- Moving jaw of a hand-screwed sample clamp on a shaking arm, left side.
- Datum: the clamp's horizontal axis; mm.
- Spindle: spigot 10.04 diameter, 4.6 long, pressed into the pad's back. It slides but must not turn; the thread tries to turn it with up to 2.3 N m.
- Yoke: a flat, as-cast back runs 34 behind the axis, along the whole 20 mm travel. It scatters by 0.25. At the open end it runs into the next wall with an R5 corner, and the pad's rear face stops 2 from that wall.
- Fixed jaw opposite: the same seat and lip. With the clamp fully open its face stands 69 from the pad's; each turn of the handwheel moves the pad 1.5.
- Sample adapter: two lengths, 62 and 66.5 over the bosses at both ends. Round boss, 36 diameter, 4.5 high, edge chamfered 0.7. It is lowered in from above, must rest in the open clamp, and must centre itself when clamped.
- Thrust: up to 2,300 N, with shaking at 30 Hz.
- Disinfectant, spilled buffer, greased sliding face.
- 800 a year.

The pad must press, centre the boss and stop the spindle from turning. One investment casting in 304 stainless does all three; only the spigot's bore needs close machining.

A disc of 44 diameter and 8 thick has a conical seat, 37.5 to 35.4 across and 1.5 deep, so the boss finds the centre as the clamp shuts. Round the lower half a coned lip, 2.5 high, holds the adapter while the clamp is still open, once the pad is one turn in for the long adapter, or four for the short one. Either then has 1 to spare between the faces and lies about 2 on each lip. With the clamp fully open the lips stand 64 apart, and the short adapter falls between them. The upper half is free for loading.

A tab 38 wide reaches toward the yoke's back and stops 0.6 short of it. Both faces are as cast, and less play could bind. The pad can turn about 2 degrees, then the tab's edge takes the 2.3 N m with some 130 N. A 3 mm chamfer on the tab clears the yoke's corner.

The socket is 4.8 deep, so the spindle bears on its shoulder and 1.7 of metal is left under the seat.

The part in FreeCAD (millimetres):

```python
"""Left pad."""

import math

import FreeCAD as App
import Part
from FreeCAD import Vector

JAW_D = 44
THROAT = 34
SEAT_D, SEAT_FLOOR_D, SEAT_DEPTH, LIP_D, LIP_H = 37.5, 35.4, 1.5, 38.5, 2.5
PAD_T = 8
TAB_W, TAB_PLAY, TAB_CHAMFER = 38, 0.6, 3  # the pad's tab slides on the yoke's back, both as cast, and keeps it from turning; its chamfer clears the corner
SPIGOT_D = 10
SPIGOT_L = 4.6


def turned(*points):
    """A body of revolution about z through corners (diameter, z)."""
    corners = [Vector(0, d / 2, z) for d, z in points]
    section = Part.Face(Part.makePolygon(corners + corners[:1]))
    return section.revolve(Vector(0, 0, 0), Vector(0, 0, 1), 360)


def jaw_seat():
    """The centring seat for an adapter's boss or a jar, sunk below z = 0."""
    return turned((0, 0), (SEAT_D, 0), (SEAT_FLOOR_D, -SEAT_DEPTH), (0, -SEAT_DEPTH))


def jaw_lip():
    """The coned lip round the lower half of a jaw, on z = 0; it carries a boss and leads it into the seat."""
    lip = turned((SEAT_D, 0), (JAW_D, 0), (JAW_D, LIP_H), (LIP_D, LIP_H))
    return lip.common(Part.makeBox(JAW_D, 2 * JAW_D, LIP_H + 2, Vector(0, -JAW_D, -1)))


SOCKET_L = SPIGOT_L + 0.2


def pad_outline():
    """The jaw's disc with the tab on it, all four corners rounded."""
    r = 2
    x, top = TAB_W / 2, THROAT - TAB_PLAY

    # the rounding between disc and tab touches both from outside
    reach = JAW_D / 2 + r
    centre = Vector(x + r, math.sqrt(reach**2 - (x + r)**2), 0)
    on_disc = centre * (JAW_D / 2 / reach)
    middle = centre + (Vector(-1, 0, 0) - centre * (1 / reach)).normalize() * r
    on_tab = Vector(x, centre.y, 0)

    # the rounding at the tab's end
    side = Vector(x, top - r, 0)
    bend = Vector(x - r + r * math.sqrt(0.5), top - r + r * math.sqrt(0.5), 0)
    end = Vector(x - r, top, 0)

    def left(p):
        return Vector(-p.x, p.y, p.z)

    curves = [
        Part.Arc(left(on_disc), Vector(0, -JAW_D / 2, 0), on_disc),
        Part.Arc(on_disc, middle, on_tab),
        Part.LineSegment(on_tab, side),
        Part.Arc(side, bend, end),
        Part.LineSegment(end, left(end)),
        Part.Arc(left(end), left(bend), left(side)),
        Part.LineSegment(left(side), left(on_tab)),
        Part.Arc(left(on_tab), left(middle), left(on_disc)),
    ]
    return Part.Face(Part.Wire([c.toShape() for c in curves]))


def pad_body():
    """The left pressure pad before it is bored. z = 0 is its back, z points to the jaw, x down."""
    pad = pad_outline().extrude(Vector(0, 0, PAD_T))
    pad = pad.cut(jaw_seat().translated(Vector(0, 0, PAD_T)))
    pad = pad.fuse(jaw_lip().translated(Vector(0, 0, PAD_T)))
    return pad.removeSplitter()


# the wedge that chamfers the tab's end at the back
tab_end = THROAT - TAB_PLAY
wedge = Part.Face(Part.makePolygon([
    Vector(-TAB_W, tab_end - TAB_CHAMFER - 1, -1),
    Vector(-TAB_W, tab_end + 1, -1),
    Vector(-TAB_W, tab_end + 1, TAB_CHAMFER + 1),
    Vector(-TAB_W, tab_end - TAB_CHAMFER - 1, -1),
])).extrude(Vector(2 * TAB_W, 0, 0))

socket = turned((0, 0), (SPIGOT_D + 0.5, 0), (SPIGOT_D, 0.25), (SPIGOT_D, SOCKET_L), (0, SOCKET_L))

pad = pad_body().cut(wedge).cut(socket)

result = pad
Part.show(result)
```
